Design the segment of a prosthetic thumb that covers its motor and carries its rigid tip. Measure from the thumb's pivot: x to the tip, y to the nail, z across.

- Motor: 10 mm in diameter, 41.6 mm long, on y = 14.5. It is already fixed in its housing when this part goes on. Its last 1 mm is a brush cap 7 mm in diameter, which ends at x = 37.1, with 1.6 mm solder tags behind. A thin lead leaves the housing at y = 11.4, z = 4.6.
- Housing face at x = 4: 15.6 mm wide, up to y = 21.3. M1.6 threads at y = 5, z = ±6; tapping screws come through from behind at y = 17.6, z = ±6.
- Tip: starts at x = 42. It has a slot 9.9 mm high, 4.3 mm wide and 8.4 mm deep, centred on y = 14.5, crossed by two 2 mm spring pins at x = 46, 2.4 mm above and below centre.
- An 8 mm wide stop meets this part at y = 6.6 when the thumb is closed. In the middle of its width sits a worm wheel, 4 mm wide and 16.7 mm in diameter, centred on the pivot. This part must clear it.
- Load: 10.8 N on the tip at x = 77, toward the nail.
- Skin contact; 40 a year.

The part has to slide over a motor that is already wired, so it is a sleeve, open at the housing and closed at the tip. Its lead channel and solder pocket lie deep inside. I sinter it in PA12, which needs no tool for 40 pieces.

The bore is 10.2 mm. Behind the motor a pocket reaches x = 39.3, which leaves 2.7 mm of solid nylon before the tip's seam at 42. At the other end a 4.5 mm flange takes four screws, and a notch in it forms the land for the closing stop.

The tip's slot takes a tang 9.6 mm high, 4 mm thick and 8 mm long, with chamfered edges to find its way in. The tang stands upright, since the pinch bends it in that direction. At the pins the moment is 10.8 N x 31 mm = 0.33 N m. Less the two holes, the section modulus is 41 mm³, so the stress is about 8 MPa. The pins share the moment as a couple of 70 N. Their holes are sintered slightly small and drilled in a jig.

CAD program (CadQuery, mm):

```python
"""Thumb tube."""

import cadquery as cq

PIN_D = 2
GAP = 0.25  # beside a sintered face
NYLON_STOCK = 0.04
TEETH = 25
WHEEL_W = 4
MODULE, PITCH_D = 0.6, 7
CENTRES = (MODULE * TEETH + PITCH_D) / 2
BRUSH_CAP_D = 7
BRUSH_CAP_L = 1
LONG_MOTOR = 25
HEAD_64 = 16.6
TAG_SPAN = 2.3
MITRE_BACK = 6.3
MOTOR_FACE = MITRE_BACK + 0.2 - CENTRES
OFFSET = 14.5  # from the pivot to the motor's axis, toward the nail
TONGUE_W = 8
HOUSING_W = 15.6
HOUSING_R = 21.3
HOUSING_ROUND = 5
HOUSING_FACE = 4
FLANGE_T, FLANGE_FOOT, FLARE_L, FLANGE_SCREW = 4.5, 3, 6, (5, 6)
NAIL_SCREW = (17.6, 6)
NAIL_SEAT = -5.2
NAIL_SCREW_L = 14
STOP_LAND, WHEEL_NOTCH = 6.6, 7.6  # under the tube's flange
TUBE_W, TUBE_H, TUBE_ROUND, TUBE_BORE = 13, 13.4, 5.4, 10.2
LEAD_Y = 11.4
LEAD_Z = 4.6
TAG_ROOM, TAG_ROOM_W, TAG_ROOM_TOP, LEAD_CHANNEL, CROSS_WAY = 2.2, 6.8, 0.7, 1.3, 0.8  # for tags, solder and lead behind the motor
THUMB_SEAM, THUMB_TANG, THUMB_PINS = 42, 8, (46, 2.4)


def section(low, top, width, corner, rounded=None):
    """A rectangle from low to top, with the selected corners rounded."""
    return (
        cq.Sketch()
        .push([((low + top) / 2, 0)])
        .rect(top - low, width)
        .reset()
        .vertices(rounded)
        .fillet(corner)
    )


def motor_tube(end):
    """Flange, flare and tube of a first segment. Two screws hold it on the palm side, two on the nail side."""
    front = HOUSING_FACE + FLANGE_T
    low = OFFSET - TUBE_H / 2
    housing_section = section(FLANGE_FOOT, HOUSING_R, HOUSING_W, HOUSING_ROUND, ">X")
    flare_section = section(low, HOUSING_R, HOUSING_W, HOUSING_ROUND)
    tube_section = section(low, OFFSET + TUBE_H / 2, TUBE_W, TUBE_ROUND)

    body = cq.Workplane("YZ", origin=(HOUSING_FACE, 0, 0)).placeSketch(housing_section).extrude(FLANGE_T)
    for top, width in ((STOP_LAND, TONGUE_W), (WHEEL_NOTCH, WHEEL_W)):
        body = body.cut(
            cq.Workplane("XY", origin=(HOUSING_FACE, 0, 0))
            .box(FLANGE_T, top, width + 2 * GAP, centered=(False, False, True))
        )
    flare = (
        cq.Workplane("YZ", origin=(front, 0, 0))
        .placeSketch(flare_section, tube_section.moved(cq.Location((0, 0, FLARE_L))))
        .loft(ruled=True)
    )
    tube = (
        cq.Workplane("YZ", origin=(front + FLARE_L, 0, 0))
        .placeSketch(tube_section)
        .extrude(end - front - FLARE_L)
    )
    return (
        body.union(flare)
        .union(tube)
        .copyWorkplane(cq.Workplane("YZ", origin=(HOUSING_FACE, 0, 0)))
        .pushPoints([(FLANGE_SCREW[0], side * FLANGE_SCREW[1]) for side in (-1, 1)])
        .circle(1.8 / 2)
        .cutBlind(FLANGE_T)
        .pushPoints([(NAIL_SCREW[0], side * NAIL_SCREW[1]) for side in (-1, 1)])
        .circle(1.25 / 2)
        .cutBlind(NAIL_SEAT + NAIL_SCREW_L + 0.5 - HOUSING_FACE)
    )


def motor_bore(body, motor):
    """The tube slips over the wired motor, whose gearhead is bonded in the housing. The lead lies beside the can and crosses behind it to the tags."""
    end = MOTOR_FACE + HEAD_64 + motor
    can, floor, top = end - BRUSH_CAP_L, end + TAG_ROOM, OFFSET + TAG_ROOM_TOP
    cross_way = (
        cq.Workplane("YZ", origin=(can, 0, 0))
        .center(LEAD_Y, (LEAD_Z + TAG_SPAN) / 2)
        .slot2D(LEAD_Z - TAG_SPAN + LEAD_CHANNEL, LEAD_CHANNEL, 90)
        .extrude(CROSS_WAY)
    )
    tag_room = (
        cq.Workplane("XY")
        .polyline([(can, LEAD_Y), (floor - 1.1, LEAD_Y), (floor, LEAD_Y + 0.9), (floor, top), (can, top)])
        .close()
        .extrude(TAG_ROOM_W / 2, both=True)
    )
    return (
        body.copyWorkplane(cq.Workplane("YZ", origin=(HOUSING_FACE, 0, 0)))
        .pushPoints([(OFFSET, 0)])
        .circle(TUBE_BORE / 2)
        .cutBlind(can + 0.4 - HOUSING_FACE)
        .pushPoints([(OFFSET, 0)])
        .circle((BRUSH_CAP_D + 0.4) / 2)
        .cutBlind(end + 0.4 - HOUSING_FACE)
        .pushPoints([(LEAD_Y, LEAD_Z)])
        .circle(LEAD_CHANNEL / 2)
        .cutBlind(can - HOUSING_FACE)
        .cut(cross_way)
        .cut(tag_room)
    )


part = motor_bore(motor_tube(THUMB_SEAM), LONG_MOTOR)
tang = (
    cq.Workplane("XY", origin=(THUMB_SEAM, OFFSET, 0))
    .box(THUMB_TANG, 2 * 4.8, 4, centered=(False, True, True))
)
result = (
    part.union(tang)
    .faces(">X")
    .edges()
    .chamfer(0.5)
    .copyWorkplane(cq.Workplane("XY", origin=(0, 0, HOUSING_W / 2)))
    .pushPoints([(THUMB_PINS[0], OFFSET + side * THUMB_PINS[1]) for side in (-1, 1)])
    .hole(PIN_D - NYLON_STOCK)
)
```
